Four M12 panel connectors need a place at the right-hand edge of a base plate, side by side, with their axes level. Zero is the plate's lower face, 31 mm in from its right edge. Two M3 x 12 screws come down through the plate at 4.5 and 25 mm, reaching 7.7 mm below it. The plate is 7.5 mm thick and lies against a frame, so nothing may rise above its top.

The connectors have 12 mm threads, 17 mm long from the shoulder, bodies 16 mm across, and nuts 15 mm across flats and 2.5 thick; plugs need 8 mm of thread. The outer two serve a motor whose leads arrive about 2 mm below the plate's lower face. Stay within 95 mm of zero. The shells must be earthed through this part. One per wrist, 200 a year.

All it takes is a flat bar on edge, screwed up under the plate. It is 6 mm thick, which leaves 17 - 6 - 2.5 = 8.5 mm of thread for a plug, and 85 mm long for four 12.4 mm holes at 20 mm pitch.

The inner two connectors must hang below the plate. The outer two have a motor's leads arriving higher up, so 1 mm past the plate's edge the bar steps up by 7 mm at 45 degrees. That puts their axes 3.5 mm below the plate's lower face, nearly level with the leads, and the top edge still stays 0.5 mm under the frame.

The M3 holes go 11 mm into the top edge, placed beside the connector holes so that at least 2 mm of metal remains between them. Laser cutting gives the stepped outline directly; the holes are drilled in a jig. Bare 6061-T6 earths the shells.

The part in CadQuery (millimetres):

```python
"""Socket bar. Its edge at y = 0 is screwed under the base plate"""

import math
import cadquery as cq

DRILL_TIP = 140  # point angle of blind holes
SOCKET_HOLE = 12.4
SOCKET_PITCH = 20
PANEL_T = 6
BAR_L = 85
BAR_H = 21
BAR_CORNER = 2
BAR_RISE, BAR_TOP_KNEE, BAR_LOW_KNEE = 7, 32, 42  # beyond the plate's edge the bar steps up at 45 degrees, which brings the outer two connectors nearly level with their motor's leads
BAR_SCREWS, BAR_TAP, BAR_SOCKETS = (4.5, 25), 11, [(15 + k * SOCKET_PITCH, BAR_RISE * (k // 2) - BAR_H / 2) for k in range(4)]


def blind_hole(d, depth):
    """A drilled hole from y = 0 down, with its point."""
    r = d / 2
    return (
        cq.Workplane("XY")
        .polyline([(0, 0), (r, 0), (r, -depth), (0, -depth - r / math.tan(math.radians(DRILL_TIP / 2)))])
        .close()
        .revolve(360, (0, 0, 0), (0, 1, 0))
    )


outline = [(0, 0), (0, -BAR_H), (BAR_LOW_KNEE, -BAR_H), (BAR_LOW_KNEE + BAR_RISE, BAR_RISE - BAR_H), (BAR_L, BAR_RISE - BAR_H), (BAR_L, BAR_RISE),
           (BAR_TOP_KNEE + BAR_RISE, BAR_RISE), (BAR_TOP_KNEE, 0)]
hole = blind_hole(3, BAR_TAP)

bar = (
    cq.Workplane("XY")
    .polyline(outline)
    .close()
    .extrude(PANEL_T)
    .edges("|Z")
    .fillet(BAR_CORNER)
    .faces(">Z")
    .workplane(origin=(0, 0, 0))
    .pushPoints(BAR_SOCKETS)
    .hole(SOCKET_HOLE)
)
for x in BAR_SCREWS:
    bar = bar.cut(hole.translate((x, 0, PANEL_T / 2)))

result = bar
```
